A robot's aiming head tilts on a gearbox flange. This upright part joins flange to turret and also carries the turret's motor. Positions are (forward, up) in mm from the tilt axis.

- Flange, on the inner side: 24 mm spigot, 3 mm long; four M5 threads on a 38 mm circle at 45°; two 6 mm dowels at (±19, 0). Torque up to 152 N·m, all through this part.
- Turret, on the inner side: flat face with M5 threads at (-36, 93), (-17, 93) and (18, 93).
- Motor, on the outer side: shaft at (-30, 120), 9 mm pilot, two M3 threads 17 mm apart, one above the other.
- The motor's worm pushes the part outward at its shaft with up to 1,830 N, through a sleeve of 16 mm diameter that bears on the inner side.
- Cables, 7 mm thick in a grommet for a 9 mm hole, pass at (0, 93).
- A motor cover is held by M4 screws at (-22, 74) and (-54, 110).
- A table turns above 152 mm.
- Outdoors. 60 a year.

Everything mounts on two parallel faces, so a flat plate will do: 6 mm 6061-T6, laser-cut, drilled and reamed in a jig, and anodised.

Round the tilt axis it is a disc of 32 mm radius, which surrounds the flange. Above that it narrows to a waist at least 38 mm wide. There 152 N·m bends it in its plane with 152,000 / (6 x 38² / 6) = 105 MPa, which 6061-T6 bears easily. The top widens to 87 mm for turret and motor and ends 138 mm up, 14 mm under the table.

The spigot's 24 mm bore has a lead-in on the inner side. The dowels enter 6.1 mm holes and carry the torque if the screws slip.

The turret's joint needs such dowels too: with 4.5 kN in each M5 screw and a friction of 0.15, its row alone holds only 675 N x (19 + 35) mm = 36 N·m of the 152, and then the turret would shift by the play in the 5.5 mm holes and force the motor's shaft out of line. So two more 6.1 mm holes, at (-27, 101) and (16, 115), take 6 mm dowels, whose play is 0.1 mm instead of 0.5. They stand 45 mm apart and carry the whole torque with 152,000 / 45 = 3.4 kN each. That presses on the plate with 3,400 / (6 x 6) = 94 MPa, which 6061-T6 bears easily. The turret's designer is asked for two reamed holes at the same places, 10 mm deep. The dowels are 16 mm long, and are driven in through the plate once the worm is in mesh and the screws are in.

The worm's push bends the top outward about the turret's screws, 27 mm below: roughly 140 MPa across the row of holes. That load sets the thickness. The motor's screws are countersunk on the inner side, so the worm's sleeve lies flat over their heads.

CAD program (OpenSCAD, mm):

```openscad
// Drive fork plate. x is forward and y up from the tilt axis; z runs from the outer face to the inner one.

$fn = 144;
eps = 0.01;

CLEAR_3 = 3.4;
CLEAR_5 = 5.5;
LEAD_IN = 0.5;  // chamfer on seats, spigots and shaft ends
SMALL_WORM = [1.5, 19.5, 27];  // module, worm pitch diameter, wheel teeth
SMALL_CENTRES = (SMALL_WORM[1] + SMALL_WORM[0] * SMALL_WORM[2]) / 2;
FLANGE_PCD = 38;
FLANGE_SPIGOT = 24;
FLANGE_DOWELS = [for (s = [-1, 1]) [s * FLANGE_PCD / 2, 0]];
GEARMOTOR_22 = [78, 9, 17, 6];  // length, pilot, screw spacing, shaft
FORK_T = 6;
PAN_LOW = 84;
PAN_TOP = 136;
FORK_R = 32;
PAN_WORM_Z = 120;
PAN_WIRE_Z = 93;
FORK_SCREWS = [for (x = [-36, -17, 18]) [x, 93]];
FORK_DOWELS = [[-27, 101], [16, 115]];  // they pass the tilt torque on to the turret
HOOD_SCREWS = [[-22, 74], [-54, 110]];

function polar(r, angle) = [r * cos(angle), r * sin(angle)];

function circle_of(pcd, count, start = 45) =
    [for (k = [0 : count - 1]) polar(pcd / 2, start + k * 360 / count)];

function xy(c) = [c[0], c[1]];
function unit(v) = v / norm(v);

// The arc of radius r that rounds corner p between its neighbours a and b.
function rounded(a, p, b, r) =
    let (
        u = unit(a - p),
        v = unit(b - p),
        half = acos(u * v) / 2,
        centre = p + unit(u + v) * r / sin(half),
        first = p + u * r / tan(half) - centre,
        start = atan2(first[1], first[0]),
        turn = (180 - 2 * half) * sign(u[1] * v[0] - u[0] * v[1]),
        steps = ceil(abs(turn) * $fn / 360)
    )
    [for (k = [0 : steps]) centre + polar(r, start + turn * k / steps)];

// A polygon; a third number rounds that corner.
module outline(corners) {
    n = len(corners);
    polygon([
        for (i = [0 : n - 1])
            let (c = corners[i])
            each len(c) == 3
                ? rounded(xy(corners[(i + n - 1) % n]), xy(c), xy(corners[(i + 1) % n]), c[2])
                : [c]
    ]);
}

// Through holes; sink is the diameter of a 90 degree countersink in the inner face.
module drill(spots, d, sink = 0) {
    for (p = spots) translate(p) {
        translate([0, 0, -eps])
            cylinder(d = d, h = FORK_T + 2 * eps);
        if (sink > 0) {
            depth = (sink - d) / 2;
            translate([0, 0, FORK_T - depth])
                cylinder(r1 = d / 2, r2 = sink / 2 + eps, h = depth + eps);
        }
    }
}

// A bore that fits something, with its lead-in.
module seat(spot, d) {
    drill([spot], d, d + 2 * LEAD_IN);
}

// A round boss on the tilt axis, a waist, and the corners of top from front to rear.
module fork_blank(top) {
    difference() {
        linear_extrude(FORK_T) {
            outline(concat(
                [polar(FORK_R, 20), [18, 48, 50]],
                top,
                [[-20, 52, 30], polar(FORK_R, 165)]
            ));
            circle(FORK_R);
        }
        drill(FORK_SCREWS, CLEAR_5);
    }
}

PAN_MOTOR_SCREWS = [for (s = [-1, 1]) [-SMALL_CENTRES, PAN_WORM_Z + s * GEARMOTOR_22[2] / 2]];

module drive_fork_plate() {
    difference() {
        fork_blank([
            [26, PAN_LOW, 30],
            [26, PAN_TOP + 2, 22],
            [-61, PAN_TOP + 2, 24],
            [-61, PAN_LOW + 8, 24]
        ]);
        seat([0, 0], FLANGE_SPIGOT);
        drill(circle_of(FLANGE_PCD, 4), CLEAR_5);
        drill(concat(FLANGE_DOWELS, FORK_DOWELS), 6.1);
        drill([[-SMALL_CENTRES, PAN_WORM_Z]], GEARMOTOR_22[1]);
        drill(PAN_MOTOR_SCREWS, CLEAR_3, 2.24 * 3);  // ISO 10642 head
        drill([[0, PAN_WIRE_Z]], 9);
        drill(HOOD_SCREWS, 4);
    }
}

drive_fork_plate();
```
